Both ends of a drone's landing skids, open carbon tubes 556 mm long, of 18 mm outside diameter and 1 mm wall, need feet that close the tube, grip the ground and hold the skid's axis 15 mm above it; the fittings between them, each 62 mm long at the middle of its skid, reach 12 mm below the axis and must not touch paving. In a 2 g landing at full load the four feet share 296 N, and one end may touch first. They live outdoors in sun and wet, must stay on in flight without a separate fixing, should be replaceable by hand, and 400 are needed a year.

The foot has to cushion, grip and hold itself on the tube, which one piece of rubber does. EPDM stands sun and weather. It is ordered at 70 Shore A, about 5 MPa, on which the sums below rest.

The bore is 17.6 mm for the 18 mm tube, so it stretches by 2% and grips along over 110 mm. Its mouth opens to 20 mm to start it on the tube. With soapy water it goes on and comes off by hand, as a handlebar grip does, and the air it traps leaks out round the fitting's pegs. A 5 mm floor closes the end and covers the tube's sharp edge.

A raised band, 30 mm across and 20 mm wide, touches the ground. It puts the axis at 15 mm, 3 mm more than the fittings reach, with 6 mm of rubber under the tube. Whether 3 mm is enough depends on where the band sits. In an even 2 g landing each foot takes 74 N. On a short foot at the skid's end, with the band 234 mm from the fitting, the skid, at 70 GPa, would bend by 74 × 234³ / (3 × 70 000 × 1936) = 2.3 mm. That leaves the rubber 0.7 mm, and a band 5 mm wide yields by over 1 mm, so the fittings would touch paving. A thicker foot would lift the axis above the 15 mm asked for.

So the foot is a sleeve 120 mm long, with its band near the mouth, 150 mm from the fitting. There the skid bends by only 0.6 mm. Pressed in by y mm, the band carries about 5 × 20 × 4/3 × √(30y) × y / 6 N, so it yields by 0.7 mm under 74 N. Together they take 1.3 mm of the 3 mm.

On a hard touch with one end, a single foot may take all 296 N. The skid then bends by 2.5 mm and the rubber yields by 1.8 mm, 4.3 mm in all. The band at the skid's other end, 362 mm away, is still at full height, so the fitting's near edge, 212 mm from that band, sinks by 4.3 × 212 / 362 = 2.5 mm and clears the paving by 0.5 mm. That is little, and the rubber's share is an estimate, so this touch must still be tried with sample feet.

Tipped by 2°, the drone stands on the rubber at the skids' tips, so its footing is no shorter for the band's place. The length brings the foot to about 40 g, 25 g more than a short one, or 100 g on the drone.

The body is slimmer on both sides of the band and rounds off towards the tip. The mould parts at the band, the widest place, and the stretchy piece is pulled off the core.

The part in build123d (millimetres):

```python
"""Bumper."""

from build123d import *

SKID_D = 18
BUMPER_D = 30
BUMPER_L = 120
BUMPER_SUNK = 115
BUMPER_BAND = (8, 28)  # from the mouth; so far in from its end, the skid bends little
ADD = Mode.ADD


def outline(points, plane=Plane.XY):
    """A polygon; a third number rounds that corner."""
    if sum(a[0] * b[1] - a[1] * b[0] for a, b in zip(points, [*points[1:], points[0]])) < 0:
        points = points[::-1]
    with BuildSketch(plane) as drawn:
        Polygon(*(p[:2] for p in points), align=None)
        for r in sorted({p[2] for p in points if len(p) > 2}):
            vertices = drawn.vertices()
            fillet([vertices.sort_by_distance((p[0], p[1], 0))[0] for p in points if p[2:] == (r,)], r)
    return drawn.sketch


def turned(profile, mode=ADD):
    revolve(outline(profile, Plane.XZ), Axis.Z, mode=mode)


r = BUMPER_D / 2
with BuildPart() as part:
    turned([(SKID_D / 2 + 1, 0), (11.5, 0), (r, BUMPER_BAND[0]), (r, BUMPER_BAND[1]), (12.5, BUMPER_BAND[1] + 6), (12, BUMPER_L, 3), (0, BUMPER_L),
            (0, BUMPER_SUNK), (SKID_D / 2 - 0.2, BUMPER_SUNK), (SKID_D / 2 - 0.2, 1.5)])

result = part.part
```
